Our boat stands ashore on two skids, one under each hull. Something has to join the front of each skid to the hull, and that is your part.

Distances run aft from the hull's stem. The hull's bottom is level, 3 mm 5052, and starts at 240 as a narrow point. Inside it a bulkhead stands at 486. The skid is a 25 mm aluminium tube on the hull's centre line, with its front end at 230. Its crown meets the level of the hull's bottom at 236 and slopes down from there at 5.3° going aft. The next support is at 1,000.

On a concrete ramp the tube's front end takes 480 N upward, and 240 N sideways as the boat is dragged. It is under water in use. Make 200 a year.

The gap to fill is a thin wedge, so a flat plate on edge does the job, welded to hull and tube. It is laser-cut from 6 mm 5052, which welds well and stands fresh water.

It runs from 290 to 480. At the front the gap is 5 mm, and further forward there would hardly be any plate between the two welds. At the back it is 22.6 high and ends 6 short of the bulkhead, so the load goes into a stiff part of the hull.

The tube then overhangs the plate by 60 at the front: 480 N × 60 mm = 29 N m.

Sideways, 240 N acts about 25 below the hull, which makes 6 N m. Even if only the first 40 mm of the plate carried it, the modulus there is 40 × 6² / 6 = 240 mm³ and the stress 25 MPa.

CAD program (CadQuery, mm):

```python
"""Fore skid web."""

import math
import cadquery as cq

DOUBLER = 6
KEEL = 222
SKID_D = 25
SKID_TIP, SKID_SLOPE = (230, 210), 5.3
SKID_KNEE, SKID_DROP, SKID_END = 1500, 20, 1890
SKID_WEBS = {"fore": (290, 480), "middle": (1000, 1080), "aft": (1570, 1735)}


def cos(angle):
    return math.cos(math.radians(angle))


def tan(angle):
    return math.tan(math.radians(angle))


def skid_line():
    """The skid's centre line, as points (y, z)."""
    knee = SKID_TIP[1] - (SKID_KNEE - SKID_TIP[0]) * tan(SKID_SLOPE)
    return [SKID_TIP, (SKID_KNEE, knee), (SKID_KNEE + (knee - SKID_D / 2) / tan(SKID_DROP), SKID_D / 2), (SKID_END, SKID_D / 2)]


def skid_crest(y):
    slope = SKID_SLOPE if y < SKID_KNEE else SKID_DROP
    return y, skid_line()[1][1] - (y - SKID_KNEE) * tan(slope) + SKID_D / 2 / cos(slope)


which = "fore"

fore, aft = SKID_WEBS[which]
result = (
    cq.Workplane("YZ")
    .polyline([skid_crest(fore), skid_crest(aft), (aft, KEEL), (fore, KEEL)])
    .close()
    .extrude(DOUBLER / 2, both=True)
)
```
